- Carries a robot joint's torque from its gear to the next link: 150 N m peak, up to 260 N m in an emergency stop. Datum: the seam face, gear side up.
- Gear: a Ø85 mm ring with its face at +2.35 mm, twelve M4 screws on Ø77 mm.
- Motor shaft bearing, Ø37 × 7 mm, directly below that face, then 0.9 mm for a spring washer.
- A Ø18 mm wire tube is pressed in below the bearing.
- Next link: Ø89 mm pilot bore, 7.5 mm deep. Behind it there is room to 8.7 mm below the seam within Ø50 mm, and to 13 mm within Ø30 mm. Twelve M4 bolts on Ø100 mm, 8 mm across their washers, are already started in it; a spanner reaches them only from the side, above the seam.
- One radial screw with a Ø3.5 mm point, 4.2 mm below the seam and midway between two of these bolts, fixes the angle.
- A sealing ring of Ø111.8 mm bore runs round the rim above the seam.
- 9,000 a year.

The bolts are in place before this part arrives, so plain holes will not do. Twelve keyholes let the heads through at Ø9 mm; a 10° twist then brings the shanks into 4.8 mm slots. The bolts clamp a 3 mm rim. To hold 260 N m by friction at 0.12, each needs 260 / (0.05 × 0.12 × 12) = 3.6 kN, so the slots' edges are pressed hard and I choose 7075-T6.

The part is turned, then milled for its holes. The recess for the gear's ring, the bearing seat and the tube seat are cut in one chucking, since the shaft and the tube run inside each other.

The gear's screws pull on a 5.5 mm web, with their heads sunk from below. Under the bearing pocket the disc would be only 1.5 mm thick, so a shallow boss brings the floor to 3 mm. A narrower nose continues down to give the tube 6 mm of grip. The pilot is Ø88.9 mm, with a radial hole for the screw's point.

The part in FreeCAD (millimetres):

```python
"""Large output flange, gear side up. z counts from the joint's centre, so the seam face lies at z = -68.85."""

import math
import FreeCAD as App
import Part
from FreeCAD import Vector

SHOULDER_OFFSET = 135.85
SLIP = 0.04
PILOT_PLAY = 0.1
BREAK = 0.4
clear, head = 4.5, 7  # M4
flange_d = 116
face = 67 - SHOULDER_OFFSET
bolts, bolt_circle, pilot, flange, web, keyhole, slot, twist = 12, 100, 89, 3, 5.5, 9, 4.8, 10  # seam
dog = (3.5, 2.5)
ring_d, ring, ring_circle = 85, -66.5, 77  # gear
bearing_d, bearing_w = 37, 7
tube_seat, boss = 18, 44
PILOT_L = 7
ALIGN_Z = 4.2  # from the seam to its alignment screw
DOG_PLAY = (0.1, 0.5)  # across and under its point
LIP = 1
BAND_T = 1.2
SKIRT_T = 0.9
PRELOAD_ROOM = 0.9
TUBE_GRIP = 6

Z = Vector(0, 0, 1)


def polar(r, angle):
    return r * math.cos(math.radians(angle)), r * math.sin(math.radians(angle))


def circle_of(d, count):
    """Evenly spaced places that straddle the x axis."""
    return [polar(d / 2, 180 / count + 360 * k / count) for k in range(count)]


def broken(profile):
    """A closed profile of (diameter, z) or (diameter, z, chamfer) as points on the xz plane, with its chamfers cut."""
    corners, points = [Vector(p[0] / 2, 0, p[1]) for p in profile], []
    for k, (p, here) in enumerate(zip(profile, corners)):
        sides = (corners[k - 1], corners[(k + 1) % len(corners)])
        points += [here + (side - here).normalize() * p[2] for side in sides] if len(p) > 2 else [here]
    return points


def turned(profile):
    points = broken(profile)
    section = Part.Face(Part.makePolygon(points + points[:1]))
    return section.revolve(Vector(0, 0, 0), Z, 360)


def blind(d, depth, mouth=2, point=140):
    """A drilled hole that goes down from z = 0 and ends in the drill's point."""
    return turned([(0, mouth), (d, mouth), (d, -depth), (0, -depth - d / 2 / math.tan(math.radians(point / 2)))])


def dog_hole():
    """Takes the alignment screw's point in a pilot"""
    hole = blind(dog[0] + DOG_PLAY[0], dog[1] + DOG_PLAY[1], point=118)
    hole.Placement = App.Placement(Vector(pilot / 2, 0, face - ALIGN_Z), App.Rotation(Vector(0, 1, 0), 90))
    return hole


flange_rim = flange_d - 2 * BAND_T - 2 * SKIRT_T
preload_z = ring - bearing_w - PRELOAD_ROOM
tube_start = preload_z - TUBE_GRIP


def output_flange_profile():
    end, floor, front, collar, nose = face - PILOT_L, preload_z, tube_start, face + flange + 2, tube_seat + 6
    return [(tube_seat, front), (nose, front, 1), (nose, floor - 3), (boss - 3, floor - 3), (boss, end),
            (pilot - PILOT_PLAY, end, BREAK), (pilot - PILOT_PLAY, face),
            (flange_d - 0.4, face), (flange_d - 0.4, face + LIP), (flange_rim, face + LIP), (flange_rim, face + flange, 0.3),
            (pilot, face + flange), (pilot, collar, BREAK), (ring_d, collar, BREAK), (ring_d, ring),
            (bearing_d + SLIP / 2, ring, BREAK), (bearing_d + SLIP / 2, floor), (tube_seat, floor)]


sunk_head = head + 0.5


def keyholes(z, height):
    """Bolt heads pass the round ends; a twist brings the shanks to the ends of the slots."""
    r = bolt_circle / 2
    inner, outer = r - slot / 2, r + slot / 2

    def at(radius, angle):
        return Vector(*polar(radius, angle), z)

    def meets(radius):
        """The angle at which a side of the slot runs into the round end."""
        cosine = (r ** 2 + radius ** 2 - (keyhole / 2) ** 2) / (2 * r * radius)
        return twist - math.degrees(math.acos(cosine))

    a_in, a_out = meets(inner), meets(outer)
    far = at(r, twist) + Vector(*polar(keyhole / 2, twist + 90), 0)
    outline = Part.Wire([
        Part.Arc(at(outer, 0), at(outer, a_out / 2), at(outer, a_out)).toShape(),
        Part.Arc(at(outer, a_out), far, at(inner, a_in)).toShape(),
        Part.Arc(at(inner, a_in), at(inner, a_in / 2), at(inner, 0)).toShape(),
        Part.Arc(at(inner, 0), Vector(r, -slot / 2, z), at(outer, 0)).toShape()])
    one = Part.Face(outline).extrude(Vector(0, 0, height))
    return [one.rotated(Vector(0, 0, 0), Z, 180 / bolts + 360 * k / bolts) for k in range(bolts)]


ring_places = circle_of(ring_circle, bolts)

piece = turned(output_flange_profile())
piece = piece.cut(keyholes(tube_start, 25))
piece = piece.cut([Part.makeCylinder(clear / 2, 25, Vector(x, y, tube_start)) for x, y in ring_places])
piece = piece.cut([Part.makeCylinder(sunk_head / 2, PILOT_L, Vector(x, y, ring - web - PILOT_L)) for x, y in ring_places])
piece = piece.cut(dog_hole())

result = piece
Part.show(result)
```
